An air cylinder shuts each comb of a bag gripper by turning its shaft. This part turns the cylinder's push into torque.

- Shaft: 25 mm, with an 8 mm cross hole for a hardened pin 50 mm long. The hole stands at right angles to the line from the shaft to the cylinder's pin.
- Cylinder: stroke 60 mm, which must turn the shaft by 45°. Its fork has a slot of 15.5 mm and a 12 mm pin, and the pin's centre runs 80 mm from the shaft's axis.
- Force: up to 1,870 N at 6 bar, nearly square to the lever when the comb is shut.
- Two strokes for every bag, 400 bags an hour.
- Dusty plant air.
- 400 needed a year.

At 80 mm the cylinder gives up to 1,870 × 0.08 = 150 N m. All of it passes through the cross pin, so the hub decides the material. Beside the pin's hole only 7 mm of the thickness are left, in walls 12.5 mm deep and 37.5 mm apart: 150 / 0.0375 = 4 kN on 87 mm², or 46 MPa. C45 bears that over many strokes and resists wear in the 12 mm pin hole.

A thickness of 15 mm leaves 0.25 mm on each side in the fork. The hub's radius of 25 mm matches the 50 mm pin, which lies across the lever, where both its ends can be reached. From there the outline tapers to a radius of 12 mm at the far eye.

It is a flat shape, so it is cut by laser, from plate ground to 15 mm: plate as rolled can be more than 0.5 mm over its size, and would then not enter the fork. The holes are then drilled and reamed in a jig, the cross hole from the edge, where the laser can't cut it, and the piece is blackened.

The part in build123d (millimetres):

```python
"""Lever."""

import math
from collections import namedtuple
from build123d import *

WAYS = {"+X": (1, 0, 0), "-X": (-1, 0, 0), "+Y": (0, 1, 0), "-Y": (0, -1, 0), "+Z": (0, 0, 1), "-Z": (0, 0, -1)}
PITCH = {3: 0.5, 4: 0.7, 5: 0.8, 6: 1, 8: 1.25, 10: 1.5, 12: 1.75, 14: 2, 16: 2, 20: 2.5}
CLEARANCE = {3: 3.4, 4: 4.5, 5: 5.5, 6: 6.6, 8: 9, 10: 11, 12: 13.5, 16: 17.5, 20: 22}
STOCK = 3
LEAD = 0.8
Facing = namedtuple("Facing", "way level at d stock", defaults=[STOCK])
Seat = namedtuple("Seat", "way level at d depth lead", defaults=[LEAD])
Slot = namedtuple("Slot", "way level ends width depth lead", defaults=[0.5])
Holes = namedtuple("Holes", "way level points d depth kind")
CENTRE = (0, 0)


def sign(way):
    return 1 if way[0] == "+" else -1


def spot(way, at, level):
    return Vector({"X": (level, *at), "Y": (at[0], level, at[1]), "Z": (*at, level)}[way[1]])


def mouth(way, at, level):
    return Plane(spot(way, at, level), x_dir=(0, 1, 0) if way[1] == "X" else (1, 0, 0), z_dir=WAYS[way]).location


def mouths(holes, lift=0):
    return [mouth(holes.way, at, holes.level + sign(holes.way) * lift) for at in holes.points]


DOWEL_FIT = 0.02  # a dowel's reamer is this much under its size where it is pressed, and over where it slips
SHAFT = 25
SWING_HUB = 25
LEVER = 80
LEVER_THICK = 15
CLEVIS_PIN = 12


def turned(profile):
    """A solid of revolution about Z from points (r, z)."""
    return Solid.revolve(Face(Wire.make_polygon([(r, 0, z) for r, z in profile])), 360, Axis.Z)


def belt(circles):
    """The outline that runs anticlockwise round circles (x, y, r); a negative r is a hollow curve."""
    pairs = list(zip(circles, circles[1:] + circles[:1]))
    heads = [math.atan2(b[1] - a[1], b[0] - a[0]) - math.asin((b[2] - a[2]) / math.dist(a[:2], b[:2])) for a, b in pairs]
    edges = []

    def on(c, head):
        return c[0] + c[2] * math.sin(head), c[1] - c[2] * math.cos(head)

    for k, (a, b) in enumerate(pairs):
        come, go = heads[k - 1], heads[k]
        turn = (go - come) % math.tau if a[2] > 0 else -((come - go) % math.tau)
        edges += [Edge.make_three_point_arc(on(a, come), on(a, come + turn / 2), on(a, go)), Edge.make_line(on(a, go), on(b, go))]
    return Face(Wire(edges))


def groove(ends, width):
    return belt([(*at, width / 2) for at in ends])


def hole_profile(holes):
    r, depth = holes.d / 2, holes.depth
    if holes.kind == "tap":
        core, end = r - PITCH[holes.d] / 2, depth + 2 * PITCH[holes.d]
        return [(0, STOCK), (r, STOCK), (r, -depth), (core, -depth), (core, -end), (0, -end)]
    if holes.kind == "ream":
        return [(0, STOCK), (r, STOCK), (r, -depth), (r - 0.15, -depth), (r - 0.15, -depth - 1), (0, -depth - 1)]
    if holes.kind == "sink":  # for ISO 10642 heads
        rim, r = 1.12 * holes.d + 0.1, CLEARANCE[holes.d] / 2
        return [(0, 1), (rim, 1), (rim, 0), (r, r - rim), (r, -depth), (0, -depth)]
    return [(0, STOCK), (r, STOCK), (r, -depth), (0, -depth - 0.6 * r * ("point" in holes.kind))]


def slot_outline(slot, lift=0, wider=0):
    """A slot's outline in the piece, that far above its mouth and that much wider all round."""
    a, b = (spot(slot.way, at, slot.level + sign(slot.way) * lift) for at in slot.ends)
    return Plane(a, x_dir=b - a, z_dir=WAYS[slot.way]) * groove([CENTRE, ((b - a).length, 0)], slot.width + 2 * wider)


def machine(*features):
    """Cuts facings, seats, slots and holes from the piece that is being built."""
    cutters = []
    for f in features:
        if isinstance(f, Facing):
            cutters.append(mouth(f.way, f.at, f.level) * Solid.make_cylinder(f.d / 2, f.stock + 1))
        elif isinstance(f, Seat):
            r = f.d / 2
            rim = [(r + f.lead, 0.5), (r + f.lead, 0), (r, -f.lead)] if f.lead else [(r, 0.5)]
            cutters.append(mouth(f.way, f.at, f.level) * turned([(0, 0.5), *rim, (r, -f.depth), (0, -f.depth)]))
        elif isinstance(f, Slot):
            levels = [(0.5, f.lead), (0, f.lead), (-f.lead, 0), (-f.depth, 0)]
            cutters.append(Solid.make_loft([slot_outline(f, z, wider).outer_wire() for z, wider in levels], ruled=True))
        else:
            cutter = turned(hole_profile(f))
            cutters += [place * cutter for place in mouths(f)]
    add(cutters, mode=Mode.SUBTRACT)


CROSS_PIN = 8 - DOWEL_FIT
LEVER_HOLES = [Holes("+Z", LEVER_THICK / 2, [CENTRE], SHAFT + DOWEL_FIT, LEVER_THICK, "ream through"),
               Holes("+Z", LEVER_THICK / 2, [(LEVER, 0)], CLEVIS_PIN, LEVER_THICK, "ream through"),
               Holes("+Y", SWING_HUB, [CENTRE], CROSS_PIN, 2 * SWING_HUB, "ream through")]


def on(place, holes, lift=0):
    return [place * at for at in mouths(holes, lift)]


with BuildPart() as lever:
    extrude(belt([(0, 0, SWING_HUB), (LEVER, 0, 12)]), LEVER_THICK / 2, both=True)
    machine(*LEVER_HOLES)

result = lever.part
```
